Rotors turning near 30,500 rpm shake a small drone, and its gyro sits on a 0.6 mm thick flight board that should feel as little of that as possible. The loaded board weighs about 3 g and has four 4 mm holes; a post passes up through each, 2.8 mm across at its top and 2.85 mm at a shoulder 2.1 mm lower. The shoulder is the tops of four ribs round the post, 0.8 mm wide and 4.7 mm across from tip to tip. A screw with a 4.2 mm washer head stops on the post's top. Design what goes between board, post and screw, for 800,000 places a year; it has to go in by hand.

The board must touch neither post nor screw, so each hole gets a grommet with a flange on both faces. Silicone hardly stiffens in the cold, but only a very soft grade gives enough under so light a board: order it in 10 Shore A.

Hover shakes the board at 30,500 / 60 = 508 Hz, and a mount weakens only what lies above 1.4 times its own frequency, which must therefore stay under 360 Hz. Each flange bears on the board over a ring from 4 to 4.8 mm across, 5.5 mm², and is 0.9 mm thick. Eight flanges make 8 x 5.5 / 0.9 = 49 N/mm for each MPa of the rubber's modulus. With 3 g on them, common 50 Shore A silicone, about 2.5 MPa, gives 1,020 Hz, and still 720 Hz if the narrow ribs and small washer halve the stiffness: either way the gyro is shaken more than with no damper. 10 Shore A, about 0.4 MPa, gives 410 Hz at the full stiffness, which is still too high, and 290 Hz only if that is halved.

So the damper as drawn misses, even in 10 Shore A. Its flanges must be 1.8 mm thick, with the ribs' tops 0.9 mm lower and the post 0.9 mm taller, which keeps the squeeze as it is. That gives 290 Hz at the full stiffness and lets about half of the shake through. The battery's pins also tie the board to the pack, so the shake at the gyro has yet to be measured in hover.

Free, it is 0.9 + 0.6 + 0.9 = 2.4 mm high. The screw stops on the post and leaves 2.1 mm, so each flange is squeezed by 0.15 mm however hard the screw is driven. That takes out rattle and keeps all four corners equally soft.

The neck fills the 4 mm hole, and the 2.9 mm bore slides over the post. Between them 0.55 mm of rubber takes sideways shake.

The flanges are 4.8 mm across, 0.4 mm beyond the hole's edge all round. The upper one tapers to 4.2 mm at its top, so it can be pushed through the hole with a finger, and there it matches the washer. It is pressed in a two-part mould and stripped off by stretching.

The part in FreeCAD (millimetres):

```python
"""Damper."""

import FreeCAD as App
import Part
from FreeCAD import Vector

BOSS_D = 2.9
BOARD_T = 0.6
DAMPER_D = 4.8
DAMPER_NECK_D = 4
DAMPER_T = 0.9


def turned(profile):
    """A solid of revolution about z through (radius, z) points."""
    points = [Vector(r, 0, z) for r, z in profile]
    face = Part.Face(Part.makePolygon(points + points[:1]))
    return face.revolve(Vector(0, 0, 0), Vector(0, 0, 1), 360)


def make_damper():
    """A grommet in the flight board, whose underside is z = 0. The screw stops on the post inside it."""
    bore, neck, rim = BOSS_D / 2, DAMPER_NECK_D / 2, DAMPER_D / 2
    top = BOARD_T + DAMPER_T
    return turned([(bore, -DAMPER_T), (rim - 0.1, -DAMPER_T), (rim, 0), (neck, 0), (neck, BOARD_T), (rim, BOARD_T), (neck + 0.1, top), (bore, top)])


result = make_damper()
Part.show(result)
```
